- This part stops a swinging fuseholder at its closed position and carries the hook that guides it in.
- Datum: the axis of an M10 bolt, and the flat steel seat the part is bolted down on. The seat reaches 14 mm ahead of the bolt.
- Two 5 mm pins pass through, 12 mm behind the bolt and 8 mm either side.
- The holder's ferrule, 34 mm across, must stop with its rear surface 83 mm ahead. That surface is straight from 50 to 60 mm below the seat.
- A shoulder on the ferrule, 60.5 mm below the seat and standing out 4 mm, must meet the part after less than 3 mm of upward recoil.
- A contact strip passes above, its underside 8 mm over the seat, falling at 26° from 19 mm ahead.
- The hook, of 8 mm steel rod, is fixed on behind for good, centred 54 mm below the seat.
- Load: 185 N rearward at the ferrule.
- Outdoors; 20,000 a year.

One bent strip can be seat, stop and hook carrier. It is S355, 32 × 5 mm, made in a progressive die and galvanised once the hook is on, so the zinc covers the weld.

From the seat the strip slopes down at 36°. The contact above it starts to fall 3 mm sooner, so the gap between them narrows from 3 mm to 1.3 mm at the bends. The strip is the steeper of the two, so from there the gap grows. It then turns straight down, with its front face 83 mm ahead of the bolt, and the ferrule lands on a flat. It ends 58 mm below the seat, flush with the underside of the rod and 2.5 mm above the recoil shoulder. Its 5 mm edge covers the shoulder's full 4 mm.

The thrust has a lever of about 56 mm to the seat: 185 × 56 = 10.4 N·m. On a section of 133 mm³ that is 78 MPa, which leaves plenty for a hard slam. Both bends have a 6 mm inside radius. The bolt hole is 11 mm and the pin holes 5.2 mm, to leave room for zinc.

CAD program (build123d, mm):

```python
"""Support bar."""

from math import radians, tan
from build123d import *

TOP_SEAT = 184
BOLT_X = 72
BOLT_HOLE_D = 11
KEYS = [(-12, -8), (-12, 8)]
KEY_HOLE_D = 5.2
TUBE_X = 172
FERRULE_D = 34
KEYED_END = 20
CORNER = 2.5
BAR_T, BAR_W, BAR_SLOPE, BAR_KNEE_Z, HOOK_Z = 5, 32, 36, 144, 130
HOOK_D = 8
BAR_FACE_X = TUBE_X - FERRULE_D / 2  # the closed holder stops on it


def stepped(t, knee, slope):
    """The mid-line of a strip up to a knee that it slopes down to."""
    return [(-KEYED_END, t / 2), (knee[0] - (t / 2 - knee[1]) / tan(radians(slope)), t / 2), knee]


BAR_X = BAR_FACE_X - BAR_T / 2 - BOLT_X
BAR = (stepped(BAR_T, (BAR_X, BAR_KNEE_Z - TOP_SEAT), BAR_SLOPE) + [(BAR_X, HOOK_Z - HOOK_D / 2 - TOP_SEAT)], BAR_T, BAR_W, 6)


def strip(line, t, width, radius, corner=CORNER):
    """A bent strip with rounded ends."""
    with BuildPart() as piece:
        with BuildSketch(Plane.XZ):
            with BuildLine():
                FilletPolyline(line, radius=radius + t / 2)
            trace(line_width=t)
        extrude(amount=width / 2, both=True)
        if corner:
            fillet([piece.edges().sort_by_distance((x, y, z))[0] for x, z in (line[0], line[-1]) for y in (-width / 2, width / 2)], corner)
    return piece.part


with BuildPart() as bar:
    add(strip(*BAR))
    Hole(BOLT_HOLE_D / 2)
    with Locations(KEYS):
        Hole(KEY_HOLE_D / 2)

result = bar.part
```
